The stator core of our servo motor is a stack 130 mm long, made of 260 sheets, and this note is about the sheet. Inside it turns an eight-pole magnet rotor, 70.2 mm across, at 3,000 rpm; it puts about 0.9 T into the gap, and we want 0.9 mm of running clearance. Outside is an aluminium housing bored to 125.00. It has to hold the core by friction alone when it is at 110 °C and the core at 120 °C. Twelve coils are wound in place, each round its own tooth, by a needle 2.2 mm thick. Two coil sides share a slot and bring 86 mm² of copper, at about a third fill. The sheets must line up when stacked. That makes 780,000 sheets a year.

Eight poles at 50 rev/s magnetise the iron at 200 Hz, so it has to be thin electrical steel. 260 sheets in 130 mm means 0.5 mm (with their varnish, 254 fill it), and M400-50A is a common grade. At 780,000 a year a progressive die is the obvious tool.

The bore is 72 mm for the running clearance. Teeth are 10 mm wide on an 18.8 mm pitch, so they carry 0.9 × 1.88 = 1.7 T; much narrower teeth would saturate. Between them a slot of 261 mm² takes the copper at 33% fill. It opens 3 mm to the bore, which lets the needle through.

The outside is 125.22. Heating takes 0.11 mm of that interference and leaves 0.11. A 4 mm notch behind one tooth lines up the sheets. It lies there because the iron is deepest behind a tooth.

CAD program (CadQuery, mm):

```python
"""Stator lamination."""

from math import cos, radians, sin
import cadquery as cq

SLOTS = 12
STATOR_D = 125
STATOR_BORE = 72
SHEET_T = 0.5
SHRINK = 0.22  # the core is this much larger than the housing's bore; 0.11 is left with the housing at 110 C and the core at 120 C
INDEX_D = 4  # notch behind one tooth, by which the sheets are stacked and the core is clocked in the housing
TOOTH_W, SLOT_OPENING, SLOT_SHOULDER, SLOT_BOTTOM, SLOT_R = 10, 3, 37.8, 55.6, 0.6
POSTS = 4
HALF_SLOT = 180 / SLOTS
POST_ANGLES = [45 + 360 / POSTS * k for k in range(POSTS)]


def polar(r, angle):
    return r * cos(radians(angle)), r * sin(radians(angle))


def turned(point, angle):
    a = radians(angle)
    return point[0] * cos(a) - point[1] * sin(a), point[0] * sin(a) + point[1] * cos(a)


def on_tooth(x, y):
    """A point of the tooth below a slot, in that slot's frame."""
    return turned((x, y), -HALF_SLOT)


def flank_at(u, offset=0.0):
    """Where the tooth's flank, moved into the slot by offset, crosses u."""
    y = TOOTH_W / 2 + offset
    return on_tooth((u - y * sin(radians(HALF_SLOT))) / cos(radians(HALF_SLOT)), y)


def slot_outline():
    """One slot about +x, with its opening into the bore."""
    half = [(STATOR_BORE / 2 - 1, -SLOT_OPENING / 2), (SLOT_SHOULDER, -SLOT_OPENING / 2), flank_at(SLOT_SHOULDER), flank_at(SLOT_BOTTOM)]
    outline = half + [(u, -v) for u, v in half[::-1]]
    return cq.Sketch().polygon(outline + outline[:1]).vertices(">X").fillet(SLOT_R)


def lamination_blank():
    notch = cq.Workplane("XY").center(*polar(STATOR_D / 2, POST_ANGLES[0])).circle(INDEX_D / 2).extrude(SHEET_T)
    return cq.Workplane("XY").circle((STATOR_D + SHRINK) / 2).extrude(SHEET_T).cut(notch)


blank = lamination_blank()
slot = cq.Workplane("XY").placeSketch(slot_outline()).extrude(SHEET_T)
bore = cq.Workplane("XY").circle(STATOR_BORE / 2).extrude(SHEET_T)

lamination = blank.cut(bore)
for k in range(SLOTS):
    lamination = lamination.cut(slot.rotate((0, 0, 0), (0, 0, 1), 360 / SLOTS * k))

result = lamination
```
